The camera head of a pipe crawler turns endlessly about this hollow shaft. Zero is the front face of the fixed housing; minus is toward the head.

The head's face is at -58, with a 50 bore 4.2 deep and four M2.5 threads on a 55.4 circle, at 60 degrees either side of the horizontal. A fixed collar ends at -39. In it are a 20 mm lip seal (-35.9 to -28.9), with sewage and grit in front of it, and two 17 mm bearings (-27.5 to -22.5 and 2 to 7). Behind them a worm wheel and a ring magnet, both of 17 bore, reach 27.5. The wheel drives the plain shaft only through a tolerance ring in its hub, from 8.35 to 14.35, which slips at 1.3 N m.

Inside, a fixed slip ring of 12.4 diameter comes forward to 8. A soft sleeve of 10 outside, from -4.5 to 7, must turn with the shaft. A coiled lead with a 9 mm plug lies in front of it. Gas must pass from end to end. Allow 1.3 N m and a 100 N side knock at -117. 150 a year.

The bore comes first. It must clear the 12.4 slip ring and hold the coiled lead, so it is 13. That leaves a 2 mm wall under the 17 mm bearings. The knock acts 92 ahead of the front bearing: 9.2 N m on a section modulus of 317 mm³ is 29 MPa, so the thin tube is strong enough.

The seal runs on a 20 step, hence 420 stainless, turned, hardened and ground. The front bearing stops against that step, and a circlip groove at 7 holds the rear one. The shaft ends at 28, just past the magnet.

A 60 flange, 3 thick, takes the four screws, and its 49.96 spigot carries an O-ring in the head's bore. Inside, a land of 9.6 from -3 to 5 squeezes the soft sleeve and turns it without side load. That land would also shut off the gas, so a 3 mm groove runs through it.

The model, in CadQuery:

```python
"""Spindle."""

import math
import cadquery as cq

CLEAR = {1.6: 1.8, 2: 2.4, 2.5: 2.9, 3: 3.4, 4: 4.5, 5: 5.5, 6: 6.6}
LEAD = 0.5  # lead-in of bores and shaft ends
SLIP = 0.04
GROOVE_W = 2
GROOVE_H = 1.15
COLLAR_L = 39
ROLL_BEARINGS = (-27.5, 2)
SPINDLE_D = 17
SPINDLE_END = 28
SPINDLE_BORE, GRIP_D, GRIP_X = 13, 9.6, (-3, 5)
VENT_W, VENT_TO = 3, 6.3
HEAD_X = -117
FORK_END = 59
NECK_D, FLANGE_D, FORK_BORE, FLANGE_PCD = 26, 60, 50, 55.4


def ring_of(pcd, count, first=0):
    return [(pcd / 2 * math.cos(a), pcd / 2 * math.sin(a)) for a in (math.radians(first + 360 * k / count) for k in range(count))]


def corners(points):
    """Diameter and length pairs as radius and length; a third number is a chamfer at that corner."""
    out = []
    for before, p, after in zip([points[-1], *points], points, [*points[1:], points[0]]):
        here = cq.Vector(p[0] / 2, p[1])
        out += [here + (cq.Vector(q[0] / 2, q[1]) - here).normalized() * p[2] for q in (before, after)] if len(p) > 2 else [here]
    return [(v.x, v.y) for v in out]


def groove(d, z, floor, width):
    """The four corners of a groove in a turned outline, from z on."""
    return [(d, z), (floor, z), (floor, z + width), (d, z + width)]


def spigot(d, z0, z1):
    """A turned pilot from its tip z0 to its shoulder z1, with an O-ring groove in the middle."""
    return [(d - SLIP, z0, 0.3), *groove(d - SLIP, (z0 + z1 - GROOVE_W) / 2, d - 2 * GROOVE_H, GROOVE_W), (d - SLIP, z1)]


FLANGE_X = HEAD_X + FORK_END
FLANGE_SCREWS = [p for p in ring_of(FLANGE_PCD, 6) if abs(p[1]) > 1]
ROLL_HUB_X = ROLL_BEARINGS[1] + 6.1  # behind the spindle's circlip
GRIP_ENDS = (GRIP_X[0] - 0.6, GRIP_X[1] + (SPINDLE_BORE - GRIP_D) / 2)  # with the cones that lead into it

x, (first, second) = FLANGE_X, ROLL_BEARINGS
outline = [
    (43, x - 4), *spigot(FORK_BORE, x - 4, x), (FLANGE_D, x), (FLANGE_D, x + 3, 0.3),
    (NECK_D - 3, x + 3), (NECK_D - 3, x + 9), (NECK_D + 3, x + 9, LEAD),
    (NECK_D + 3, -COLLAR_L - 1, 1), (20, -COLLAR_L - 1), (20, first, LEAD), (SPINDLE_D, first),
    *groove(SPINDLE_D, second + 5, 16.2, 1.1)[:3],
    (SPINDLE_D - SLIP, ROLL_HUB_X), (SPINDLE_D - SLIP, SPINDLE_END, LEAD), (SPINDLE_BORE, SPINDLE_END, 0.3),
    (SPINDLE_BORE, GRIP_ENDS[1]), (GRIP_D, GRIP_X[1]), (GRIP_D, GRIP_X[0]), (SPINDLE_BORE, GRIP_ENDS[0]),
    (SPINDLE_BORE, x), (43, x),
]
spindle = cq.Workplane("XZ").polyline(corners(outline)).close().revolve(360, (0, 0), (0, 1))

vent = cq.Workplane("XY", origin=(0, 0, GRIP_ENDS[0])).box(
    VENT_TO, VENT_W, GRIP_ENDS[1] - GRIP_ENDS[0], centered=(False, True, False)
)
screw_holes = cq.Workplane("XY", origin=(0, 0, FLANGE_X)).pushPoints(FLANGE_SCREWS).circle(CLEAR[2.5] / 2).extrude(3)

result = spindle.cut(vent).cut(screw_holes)
```
